Inside a micro servo, the steel tail of a rotating shaft ends 0.45 mm above the back of a circuit board. If it touched copper it could short the supply. This part prevents that.

Positions in mm from the shaft's axis, on the board:

- Shaft tail: Ø0.8 at (0, 0).
- Soldered holes that must stay uncovered: Ø0.45 at x −2.05, y −1, 0 and 1; Ø0.55 at y 2.35, x −1.1, 0 and 1.1; Ø0.45 at (4.5, 2.3) and (4.5, −1.5).
- Board edge at y −3.3.
- It must stay put under vibration, at 0 to 40 °C.
- The board should remain visible for inspection.
- 300,000 a year, placed by hand.

There is 0.45 mm of height, so a film is enough: clear PET, 0.1 thick, self-adhesive, which leaves 0.35 under the shaft. It needs no other fixing, and the copper can still be inspected through it.

A plain rectangle of 5.2 × 4.2 fits between the solder joints. Centred at (1.2, −0.5), it runs from x −1.4 to 3.8 and from y −2.6 to 1.6. That leaves more than 0.4 to the edge of every soldered hole and covers at least 1.0 beyond the shaft on all sides, so hand placing may be a little off.

The corners have a 0.5 radius, so they don't lift as easily as sharp ones. The outline is cut from adhesive sheet with a steel-rule die, a cheap tool for so simple a shape.

The part in OpenSCAD (millimetres):

```openscad
// Insulator. Clear self-adhesive film on the board's back, under the shaft's tail and clear of every solder joint.
//
// The origin is the middle of the film's adhesive side, which lies at (1.2, -0.5) from the shaft's axis; Z points from the board to the shaft.

$fn = 96;

film = [5.2, 4.2];
film_r = 0.5;
film_thick = 0.1;

linear_extrude(film_thick)
    offset(r = film_r)
        square([film.x - 2 * film_r, film.y - 2 * film_r], center = true);
```
